This is the lower half of a small air box worn on the wrist, on a 1.5 mm cloth cuff. From the centre of its sole, x across and y forward, it locates an air manifold of 57 x 9 mm centred at y = -1, whose underside, drafted to a width of 8.8 mm, is 1.3 mm up. Soft 6 mm tubes leave at a height of 9 mm: four forward at x = ±8 and ±24, two rearward at x = ±8. The cover meets the base at that same height, on an outline about 67 x 42 mm. Its four bosses, 4.6 mm at the end, come down to 4.2 mm above the sole at x = ±16, y = 12 and -14, for 2.2 mm tapping screws with 4.2 mm heads, driven from below. Plates under the cuff, 1.2 mm thick, have posts that pass the cloth and keep them 1.1 mm below the sole. Their 3.2 mm holes, chamfered above and countersunk from below to 5 mm, 0.9 mm deep, are at x = ±4.5, y = 14 and -10. Tugs on the tubes must not reach the manifold. 20,000 a year.

A joint at the tubes' centre height lets the manifold be laid in with its tubes already on. Each tube lies in a half-round notch of 5.4 mm diameter, so base and cover pinch it by 0.6 mm. That stops only a light tug: on soft PVC tube of 4 mm bore, about 10 MPa stiff, the pinch presses with 0.48 MPa on 22 mm² of wall, which at a friction of 0.5 holds 5 N, or perhaps 10 N with the help of the tube on either side. A caught hose pulls several times that, say 50 N, so with the pinch alone a tug would reach the manifold. The tubes' designer is therefore asked for a collar on each tube, of rigid PVC, 8 mm across and 3 mm long at its shortest, solvent-welded on where it bears against the inside of the wall. It can't pass the 5.4 mm hole, so the wall takes the tug. 50 N loads the 57 mm² of weld with 0.9 MPa, where the soft PVC itself tears at over 10 MPa. The front wall runs aslant, so the four front collars are cut to it, by 12 degrees at x = ±24 and 8 degrees at x = ±8; a square one would bear on one edge and let the tube stretch before it held. The base has room for them: the wall stands at least 3.4 mm beyond the tips of the manifold's 8 mm barbs, and the collars pass the cover's bosses with 1.5 mm to spare. The tubes as drawn don't have the collars yet, so a hard tug can still reach the manifold; the box must not be made before they do.

The base is an ABS shell with 1.3 mm walls, so the manifold rests directly on the floor. Two ribs, 2.5 mm high, hold it fore and aft with about 0.3 mm of play on each side.

Four towers, 5 mm high, take the screws. Each has a shallow recess on top that centres the cover's boss, and a counterbore 2.8 mm deep below, so the screw heads stay clear of the skin.

Four studs under the floor pass through the cuff and are heat-staked into the countersunk plates. No loose fastener is needed there. The mould parts at the rim, with 2 degrees of draft outside, and one core forms the inside and the notches.

The part in build123d (millimetres):

```python
"""Box base."""

import math
from build123d import *

FOOT_UP = (Align.CENTER, Align.CENTER, Align.MIN)
CLOTH = 1.5
STUD_D, STUD_SPAN, STUD_HOLE, HEAD_D, HEAD_DEPTH, LEAD_IN = 3, 9, 3.2, 5, 0.9, 0.3
HOLE_D = 5.5
PINCH = 0.4
PLATE_T = 1.2
PLATE_UNDER = PINCH - CLOTH - PLATE_T
TUBE_D = 6
BARB = 8
BOX_WALL = 1.3
PORT_Z = 9
TUBE_GRIP = 0.6
BOX_OUTLINE = [(-31, -21, 5), (31, -21, 5), (34, 15, 6), (0, 22, 60), (-34, 15, 6)]
BOX_SCREWS, BOX_PLATES, TOWER_H, HEAD_SEAT = [(x, y) for y in (12, -14) for x in (-16, 16)], (14, -10), 5, 2.8
MANIFOLD = (57, 9)
MANIFOLD_Y = -1
OUTLETS, THUMB_PORT, SUPPLY_PORT = {"little": -24, "ring": -8, "middle": 8, "index": 24}, 8, -8


def outline(corners, holes=()):
    with BuildSketch() as sketch:
        Polygon(*[c[:2] for c in corners], align=None)
        for x, y, radius in corners:
            if radius:
                fillet(sketch.vertices().sort_by_distance((x, y, 0))[0], radius)
        if holes:
            with Locations(*holes):
                Circle(HOLE_D / 2, mode=Mode.SUBTRACT)
    face = sketch.face()
    return face if face.normal_at().Z > 0 else -face


STUDS = (-STUD_SPAN / 2, STUD_SPAN / 2)


def stud_head():
    """A staked head, which fills its countersink."""
    with BuildPart() as head:
        with Locations((0, 0, PLATE_UNDER)):
            Cone(HEAD_D / 2, STUD_HOLE / 2, HEAD_DEPTH, align=FOOT_UP)
    return head.part


def studs(staked):
    """The two studs for one plate. As moulded, each is longer by what its head takes."""
    r, neck = STUD_D / 2, PLATE_UNDER + HEAD_DEPTH
    end = neck if staked else neck - stud_head().volume / (math.pi * r ** 2)
    with BuildPart() as stud:
        with BuildSketch(Plane.XZ):
            Polygon((0, 0.5), (r + LEAD_IN - 0.1, 0.5), (r + LEAD_IN - 0.1, 0), (r + 0.02, 0.1 - LEAD_IN), (r - 0.02, end), (0, end), align=None)
        revolve(axis=Axis.Z)
        if staked:
            add(stud_head())
    return [Pos(x, 0) * stud.part for x in STUDS]


FRONT_PORTS = {name: Pos(x, MANIFOLD_Y + MANIFOLD[1] / 2, PORT_Z) for name, x in OUTLETS.items()}
REAR_PORTS = {name: Pos(x, MANIFOLD_Y - MANIFOLD[1] / 2, PORT_Z) * Rot(Z=180) for name, x in (("thumb", THUMB_PORT), ("supply", SUPPLY_PORT))}
PORTS = {**FRONT_PORTS, **REAR_PORTS}
BOX_EDGE = 22 - MANIFOLD_Y - MANIFOLD[1] / 2  # from a port to the outside of the box


def box_block(z, inset=0):
    """The box's outline, drafted from the joint between base and cover to z."""
    with BuildPart() as block:
        with BuildSketch(Plane.XY.offset(PORT_Z)):
            add(outline(BOX_OUTLINE))
            if inset:
                offset(amount=-inset)
        extrude(amount=z - PORT_Z, taper=2)
    return block.part


def box_room(z):
    """The inside of the base or the cover, from the joint to z."""
    with BuildPart() as room:
        add(box_block(z, BOX_WALL))
        fillet(room.faces().sort_by(Axis.Z)[-1 if z > PORT_Z else 0].edges(), BOX_WALL / 2)
    return room.part


def tube_notches():
    """Base and cover pinch each tube, which takes a light pull off its barb. The tube's collar, behind the wall, takes a hard one."""
    return [at * Solid.make_cylinder((TUBE_D - TUBE_GRIP) / 2, BOX_EDGE, Plane((0, BARB, 0), z_dir=(0, 1, 0))) for at in PORTS.values()]


def base_hollows():
    """The screws' counterbores, which are open from below."""
    return [Pos(x, y) * Solid.make_cylinder(2.3, HEAD_SEAT) for x, y in BOX_SCREWS]


staked = True  # drawn as assembled, with its heads formed; False gives the part as moulded, with plain studs 3.1 long

with BuildPart() as base:
    add(box_block(0))
    fillet(base.faces().sort_by(Axis.Z)[0].edges(), 1)
    add(box_room(BOX_WALL), mode=Mode.SUBTRACT)
    with Locations(BOX_SCREWS):
        Cone(3.6, 3.5, TOWER_H, align=FOOT_UP)
    add([Pos(0, y) * stud for y in BOX_PLATES for stud in studs(staked)])
    with Locations([(0, MANIFOLD_Y + way * (MANIFOLD[1] / 2 + 0.7), BOX_WALL) for way in (1, -1)]):  # ribs that locate the manifold
        Box(MANIFOLD[0] - 8, 1, 2.5, align=FOOT_UP)
    with Locations([(x, y, TOWER_H - 0.8) for x, y in BOX_SCREWS]):  # the cover's bosses centre in the towers
        Cylinder(2.45, 1, align=FOOT_UP, mode=Mode.SUBTRACT)
    with Locations(BOX_SCREWS):
        Cylinder(1.25, TOWER_H, align=FOOT_UP, mode=Mode.SUBTRACT)
    add([*base_hollows(), *tube_notches()], mode=Mode.SUBTRACT)

result = base.part
```
